This is the filling of a quadcopter's sandwich arm. It keeps two 1 mm laminate skins 4 mm apart.

Datum: the aircraft's axis, x outward along the arm.
- Skin outline: 45-degree mitres at the root, round a 38 mm central hole; sides curving in at 50 mm radius to 24 mm wide at x = 62; 24 mm to x = 92, tapering to 16 mm at x = 190; then a 32 mm round pad centred at x = 210.
- Openings through the skins: 4 mm slots at x = 119–137, 142–160 and 171–186; 11 mm holes at (30, ±12.5).
- M3 screws, each in a metal bush 6 mm across and 4 mm long: x = 25.5, 40 and 84; round the pad's centre at radius 8 (45 and 225 degrees) and 9.5 (135 and 315 degrees).
- A 2 mm upright passes through at x = 44–66, on the centre line. A 2.2 mm screw passes at (63, 5).
- A 4 mm motor shaft passes through the pad's centre.
- Two 1.5 mm laminate centre plates, one above the arm and one below, clamp its root out to x = 92 and locate the upright.
- Load: 9 N upward at the pad.
- As light as possible; 400 a year.

The skins carry the bending, so the core only has to carry shear and hold them apart. Spruce does that at about a third of laminate's weight. It is routed from 4 mm sheet, and its edges are painted.

Wood would crush under the screws, so each bush gets its own 6.1 mm hole. The hole for the shaft is only 6 mm, which leaves about 2 mm of wood to the nearest bushes. The upright's slot is 2.7 mm wide and runs into the bush hole at x = 40, so no sliver is left between them.

Material comes out where shear allows: a 22 x 13 mm window at x = 103 and four 5 mm slots, two beside the upright and two beyond it. Near the window's outer end 9.5 mm of wood remains, and 9 N over 9.5 x 5 mm is 0.2 MPa, far below what spruce bears. The skin over that window is unsupported, so a finished arm should be proof-loaded.

CAD program (build123d, mm):

```python
"""Arm core."""

import math
from build123d import *

THICK = 2
SLOT_PLAY, FIT_PLAY = 0.3, 0.1  # a slot takes sheet that is 0.2 over its thickness
CORNER_GAIN = 0.4  # by which a square corner can enter the round ends of an upright's slot
M2_HOLE = 2.4
M3_HOLE = 3.4
MOTOR_R = 210
CORE = 4
ROOT_HALF, TIP_HALF, TAPER_END = 12, 8, 190
PLATE_R, WAIST_R, CENTRE_HOLE, MITRE_GAP = 92, 50, 38, 0.2
PAD_D = 32
PAD_BLEND = 12
ARM_SLOTS, ARM_SLOT_W = [(119, 137), (142, 160), (171, 186)], 4
ARM_SCREW_R, POST_R = 84, 40
CORE_WINDOW, CORE_WINDOW_R = (22, 13, 4), 103
ROOT_SLOTS, ROOT_SLOT_W, ROOT_SLOT_Y, ROOT_HOLE, ROOT_HOLE_AT = [(44, 58), (68, 80)], 5, 6.5, 11, (30, 12.5)  # under the centre plates
ARM_EASE = 0.4  # an arm's slot is so much wider, and the centre plates alone locate the upright
BUSH_D = 6
CORE_PAD_HOLE = 6
STACK_PITCH = 36  # holes of the board stack
STACK_R = STACK_PITCH / math.sqrt(2)
TOWER_IN = 44
TOWER_OUT = 66
TOWER_HOLE_R = 58
CLIP_REACH = 5
CLIP_Y = 5
ROOT_SCREW = (TOWER_HOLE_R + CLIP_REACH, CLIP_Y)
MOTOR_HOLES = [(8, 45), (9.5, 135), (8, 225), (9.5, 315)]  # radius and angle: the standard 16 x 19 motor foot, M3


def polar(r, angle):
    return r * math.cos(math.radians(angle)), r * math.sin(math.radians(angle))


def square(half_x, half_y=None):
    """The four corners of a centred pattern."""
    return [(sx * half_x, sy * (half_y or half_x)) for sx, sy in ((1, 1), (-1, 1), (-1, -1), (1, -1))]


def turned(at, quarters):
    x, y = at
    return turned((-y, x), quarters - 1) if quarters else (x, y)


def nearest(sketch, *points):
    return [sketch.vertices().sort_by_distance((*p, 0))[0] for p in points]


def outline(corners):
    """A polygon through (x, y), or (x, y, radius) where the corner is rounded."""
    area = sum(a[0] * b[1] - b[0] * a[1] for a, b in zip(corners, corners[1:] + corners[:1]))
    with BuildSketch() as shape:
        Polygon(*[c[:2] for c in (corners if area > 0 else corners[::-1])], align=None)
        for x, y, radius in (c for c in corners if len(c) == 3):
            fillet(nearest(shape, (x, y)), radius)
    return shape.sketch


def mortise(tenon, thickness):
    """A round-ended slot along x that takes a square tenon."""
    with BuildSketch() as slot:
        SlotCenterToCenter(tenon, thickness + SLOT_PLAY)
    return slot.sketch


def arm_half_width(r):
    return ROOT_HALF + (TIP_HALF - ROOT_HALF) * (r - PLATE_R) / (TAPER_END - PLATE_R)


def upright_slot(ease=0.0):
    return mortise(TOWER_OUT - TOWER_IN - CORNER_GAIN, THICK + ease)


def centre_cross(ease=0.0):
    """What arms and centre plates share: the waisted cross, its screw holes and the uprights' slots."""
    with BuildSketch() as cross:
        Rectangle(2 * PLATE_R, 2 * ROOT_HALF)
        Rectangle(2 * ROOT_HALF, 2 * PLATE_R)
        fillet(nearest(cross, *square(ROOT_HALF)), WAIST_R)
        Circle(CENTRE_HOLE / 2, mode=Mode.SUBTRACT)
        for r in (STACK_R, POST_R, ARM_SCREW_R):
            with PolarLocations(r, 4):
                Circle(M3_HOLE / 2, mode=Mode.SUBTRACT)
        with PolarLocations((TOWER_IN + TOWER_OUT) / 2, 4):
            add(upright_slot(ease), mode=Mode.SUBTRACT)
        with Locations(*[turned(ROOT_SCREW, k) for k in range(4)]):
            Circle((M2_HOLE + ease) / 2, mode=Mode.SUBTRACT)
    return cross.sketch


ARM_BOLTS = [(r, 0) for r in (STACK_R, POST_R, ARM_SCREW_R)] + [(MOTOR_R + x, y) for hole in MOTOR_HOLES for x, y in [polar(*hole)]]


def arm_outline(pad_hole):
    with BuildSketch() as arm:
        add(centre_cross(ARM_EASE))
        add(outline([(MITRE_GAP, 0), (PLATE_R + MITRE_GAP, -PLATE_R), (PLATE_R + MITRE_GAP, PLATE_R)]), mode=Mode.INTERSECT)
        tip = arm_half_width(MOTOR_R)
        add(outline([(PLATE_R, -ROOT_HALF), (MOTOR_R, -tip), (MOTOR_R, tip), (PLATE_R, ROOT_HALF)]))
        with Locations((MOTOR_R, 0)):
            Circle(PAD_D / 2)
        neck = MOTOR_R - PAD_D / 2
        fillet(nearest(arm, (neck, TIP_HALF), (neck, -TIP_HALF)), PAD_BLEND)
        with Locations((MOTOR_R, 0)):
            Circle(pad_hole / 2, mode=Mode.SUBTRACT)
            with Locations(*[polar(*hole) for hole in MOTOR_HOLES]):
                Circle(M3_HOLE / 2, mode=Mode.SUBTRACT)
        for start, end in ARM_SLOTS:
            with Locations(((start + end) / 2, 0)):
                SlotOverall(end - start, ARM_SLOT_W, mode=Mode.SUBTRACT)
        with Locations(ROOT_HOLE_AT, (ROOT_HOLE_AT[0], -ROOT_HOLE_AT[1])):
            Circle(ROOT_HOLE / 2, mode=Mode.SUBTRACT)
    return arm.sketch


with BuildPart() as core:
    with BuildSketch():
        add(arm_outline(CORE_PAD_HOLE))
        with Locations(*ARM_BOLTS):
            Circle((BUSH_D + FIT_PLAY) / 2, mode=Mode.SUBTRACT)
        with Locations(((POST_R + TOWER_OUT) / 2, 0)):  # the slot runs into the nearest bush's hole, and leaves no sliver
            Rectangle(TOWER_OUT - POST_R - 2 * THICK, THICK + SLOT_PLAY + ARM_EASE, mode=Mode.SUBTRACT)
        with Locations((CORE_WINDOW_R, 0)):
            RectangleRounded(*CORE_WINDOW, mode=Mode.SUBTRACT)
        for start, end in ROOT_SLOTS:  # in the core alone: the skins carry the bending here
            with Locations(((start + end) / 2, ROOT_SLOT_Y), ((start + end) / 2, -ROOT_SLOT_Y)):
                SlotOverall(end - start, ROOT_SLOT_W, mode=Mode.SUBTRACT)
    extrude(amount=CORE)

result = core.part
```
